- Housing for the pivot of a hand lever that guides a powered leg. It supports the spindle's far end, limits the swing and backs a friction brake.
- Datum: spindle axis; z = 0 on the shoulder of the base plate; lever angles from straight down, forward positive.
- Base plate: pilot 67.9 mm across, 9 mm high, with M3 threads at z = 5, at -85°, -160° and 125°.
- Lever: a 19.05 mm tube, axis at z = 21.15. It must stop at 90° and -30°.
- Far bearing: 10 x 19 x 5 mm, from z = 51 to 56.
- Friction lining: a ring 66 mm outside, 56 mm inside, bonded facing the plate at z = 51 and pressed with 107 N.
- Load: 100 N at a grip 540 mm out, against either stop.
- In plain view before the shoulder. 2 a year.

A cup does all three jobs: its wall holds the stops, and its floor holds the bearing and backs the lining. It is 72 mm across and 58 mm long, with a 2 mm wall and a 7 mm floor. It is turned from 6061, so the bearing seat and the bore that fits the pilot share one axis.

The lever leaves through a slot milled from the rim, which lets the drum slide on over a lever already in place. The slot's ends lie along the tube's flanks at 90° and -30°. At the wall, 35 mm out, 100 N at the grip becomes 54 / 0.035 = 1.5 kN on a line only 2 mm long. That will mark the tube, which I accept for a rare blow.

Six pockets of 16 mm lighten the floor inside the lining's bore and leave 2 mm of metal. The three screws are countersunk, since the drum is seen and touched. It is tumbled and polished.

CAD program (CadQuery, mm):

```python
"""Pivot drum. The base plate's shoulder, the brief's z = 0, lies at z = 12.85 here; x points forward and y down."""

import math
import cadquery as cq

EDGE = 0.3
LEAD_IN = 0.5
PRESS = 0.015
CLEAR = {2.5: 2.9, 3: 3.4, 4: 4.5, 5: 5.5}
SUNK_HEAD = 2.24
HEAVY = 6.35
BALL_OD = 19
BALL_W = 5
BALL_LIP = 17
BALL_SEAT = BALL_OD - PRESS
LEVER_ANGLE, LEVER_FORE, LEVER_BACK, LEVER_L = 20, 90, 30, 540
PIVOT_D, PIVOT_WALL, PIVOT_PLATE_T, PIVOT_L, PIVOT_FLOOR = 72, 2, 6.5, 58, 7
PIVOT_RIM = HEAVY + PIVOT_PLATE_T
PIVOT_END = PIVOT_RIM + PIVOT_L
FAR_BALL_Z = PIVOT_END - PIVOT_FLOOR
DRUM_SCREW_STEP = 75
PIVOT_POCKET_D = 16
PIVOT_POCKET_PCD = 39
ROD_PLANE = 34
ROD_SEAT = -14
POT_SCREW_Z = 17.9
LEVER_TUBES = {"Upper": (19.05, ROD_SEAT, 368), "Middle": (15.875, 300, 447), "Lower": (12.7, 402, LEVER_L + 5)}  # across, from, to


def polar(r, angle):
    """A point r from the axis; the angle runs from straight up toward the front, since y points down."""
    return r * math.sin(math.radians(angle)), -r * math.cos(math.radians(angle))


def circle_of(pcd, count, start=0):
    return [polar(pcd / 2, start + k * 360 / count) for k in range(count)]


def outline(rows):
    """The (radius, z) corners of a turned section from rows of (diameter, z) or (diameter, z, chamfer)."""
    corners, points = [cq.Vector(row[0] / 2, row[1]) for row in rows], []
    for k, (row, corner) in enumerate(zip(rows, corners)):
        near = (corners[k - 1], corners[(k + 1) % len(rows)])
        points += [corner + (other - corner).normalized() * row[2] for other in near] if len(row) > 2 else [corner]
    return [(point.x, point.y) for point in points]


PIVOT_ROOM = PIVOT_D - 2 * PIVOT_WALL
DRUM_SCREWS = [cq.Vector(*polar(1, DRUM_SCREW_STEP * k - LEVER_ANGLE)) for k in (-1, 0, 1)]  # ways out from the axis; with the lever at 20 degrees, the middle hole admits the key for a set screw in the spindle


def on_rim(way, d):
    return way * (d / 2) + cq.Vector(0, 0, POT_SCREW_Z)


PIVOT_DRUM = [(0, FAR_BALL_Z + BALL_W + 0.6), (BALL_LIP, FAR_BALL_Z + BALL_W + 0.6), (BALL_LIP, FAR_BALL_Z + BALL_W), (BALL_SEAT, FAR_BALL_Z + BALL_W), (BALL_SEAT, FAR_BALL_Z, EDGE),
              (PIVOT_ROOM, FAR_BALL_Z), (PIVOT_ROOM, PIVOT_RIM, LEAD_IN), (PIVOT_D, PIVOT_RIM, EDGE), (PIVOT_D, PIVOT_END, 2), (0, PIVOT_END)]
ROD_R = LEVER_TUBES["Upper"][0] / 2
SLOT_TOP = ROD_PLANE + ROD_R + 1.5


def slot_edge(angle, side, r):
    """A point r along the rod's flank, with the lever at that angle."""
    a = math.radians(angle)
    return r * math.sin(a) + side * ROD_R * math.cos(a), r * math.cos(a) - side * ROD_R * math.sin(a)


ROD_SLOT = [slot_edge(-LEVER_BACK, -1, 10), slot_edge(LEVER_FORE, 1, 10), slot_edge(LEVER_FORE, 1, PIVOT_D), slot_edge(LEVER_ANGLE, 0, 2 * PIVOT_D), slot_edge(-LEVER_BACK, -1, PIVOT_D)]

drum = cq.Workplane("XZ").polyline(outline(PIVOT_DRUM)).close().revolve(360, (0, 0), (0, 1))

# the ends of this slot stop the lever
rod_slot = cq.Workplane("XY", origin=(0, 0, PIVOT_RIM)).polyline(ROD_SLOT).close().extrude(SLOT_TOP - PIVOT_RIM)
drum = drum.cut(rod_slot)

for way in DRUM_SCREWS:
    rim = cq.Workplane(cq.Plane(on_rim(way, PIVOT_D), (0, 0, 1), way))
    drum = drum.copyWorkplane(rim).pushPoints([(0, 0)]).cskHole(CLEAR[3], SUNK_HEAD * 3, 90, depth=PIVOT_WALL + 0.1)

pockets = (
    cq.Workplane("XY", origin=(0, 0, FAR_BALL_Z))
    .pushPoints(circle_of(PIVOT_POCKET_PCD, 6))
    .circle(PIVOT_POCKET_D / 2)
    .extrude(BALL_W)
)
drum = drum.cut(pockets)

result = drum
```
